This propeller lifts one corner of an aerobatic quadcopter. It turns anticlockwise, seen from above, in normal flight. For inverted flight the motor stops and runs it backwards.

- Sits on a flat motor seat 11.5 mm across, over a 5 mm stud that stands 11.5 mm high. A nut clamps it from above and needs at least 5 mm of stud.
- Thrust: at least 3.4 N in either direction, 7 N at most.
- The motor gives 0.08 N m and runs at 25,500 rpm without load.
- The nearest part of the body at blade height is 86 mm from the axis.
- It strikes grass and gates, and is replaced often.
- Needed: 4,000 a year, besides spares.

Thrust both ways rules out a normal cambered blade. Each section is a symmetrical lens, which lifts as well backwards as forwards.

Two blades reach 76.5 mm, 9.5 mm short of the body. The pitch is 76 mm from 22 mm radius outward. Further in, the blade's slope is eased so that its root stays near the hub's height. The blade is widest, 18 mm in plan, at 23 mm radius, and narrows to 7.5 mm at the tip. Its thickness falls from 2.2 mm at the root to about 1 mm.

It is a consumable with twisted surfaces, so I mould it in one piece from glass-filled nylon, PA6-GF30. Both edges end in a 0.6 mm land, since a sharp edge would not fill.

The hub is 11.5 mm across, like the seat, and 6 mm high, which leaves 5.5 mm of stud for the nut. The 5.1 mm bore centres it on the stud.

CAD program (FreeCAD, mm):

```python
"""Propeller CCW."""

import math
import FreeCAD as App
import Part
from FreeCAD import Vector

PROP_R, PROP_PITCH, HUB_D, HUB_H, HUB_BORE = 76.5, 76, 11.5, 6, 5.1
BLADE_EDGE = 0.6  # a land that the melt can fill
BLADE = [(3, 3, 2.2), (7, 4.7, 2.2), (11, 6.4, 2.1), (15, 7.9, 2), (19, 8.9, 1.9), (23, 9.1, 1.8), (27, 8.8, 1.7), (33, 8.2, 1.6), (41, 7.4, 1.5),
         (50, 6.5, 1.4), (59, 5.6, 1.25), (68, 4.7, 1.1), (PROP_R + 1, 3.7, 1)]
PITCH_FROM, ROOT_SLOPE, BLADE_TIP = 22, 0.5, (3.75, 1.5)  # the tip's half width and corner radius


def bezier(*poles):
    """A Bezier edge with these poles."""
    curve = Part.BezierCurve()
    curve.setPoles(list(poles))
    return curve.toShape()


def blade_slope(radius):
    """The chord's rise over its run: the pitch's helix, eased towards the hub."""
    helix = PROP_PITCH / (2 * math.pi * max(radius, PITCH_FROM))
    return helix + (ROOT_SLOPE - helix) * max(0, 1 - radius / PITCH_FROM) ** 2


def blade_section(radius, half, thick, hand):
    """A lens without camber, which lifts as well backwards as forwards."""
    rise, land = hand * blade_slope(radius) * half, BLADE_EDGE / 2
    at = lambda across, lift: Vector(radius, across * half, HUB_H / 2 + across * rise + lift)
    crown = thick / 2 * math.hypot(1, rise / half)
    return Part.Wire([bezier(at(-1, land), at(0, 2 * crown - land), at(1, land)), Part.makeLine(at(1, land), at(1, -land)),
                      bezier(at(1, -land), at(0, land - 2 * crown), at(-1, -land)), Part.makeLine(at(-1, -land), at(-1, land))])


hand = 1

blade = Part.makeLoft([blade_section(*row, hand) for row in BLADE], True, False, False, 8)
hub = Part.makeCylinder(HUB_D / 2, HUB_H)
propeller = hub.multiFuse([blade, blade.rotated(Vector(0, 0, 0), Vector(0, 0, 1), 180)]).removeSplitter()

tip, tip_radius = BLADE_TIP
corners = [(0, HUB_D * 2), (-PROP_R, tip), (-PROP_R, -tip), (0, -HUB_D * 2), (PROP_R, -tip), (PROP_R, tip)]
points = [Vector(x, y, -PROP_R) for x, y in corners]
outline = Part.Face(Part.makePolygon(points + points[:1])).extrude(Vector(0, 0, 2 * PROP_R))
tip_edges = [e for e in outline.Edges
             if e.BoundBox.ZLength > PROP_R and abs(e.CenterOfMass.x) > PROP_R / 2]
outline = outline.makeFillet(tip_radius, tip_edges)

propeller = propeller.common(outline)
propeller = propeller.cut(Part.makeCylinder(HUB_BORE / 2, HUB_H))

result = propeller
Part.show(result)
```
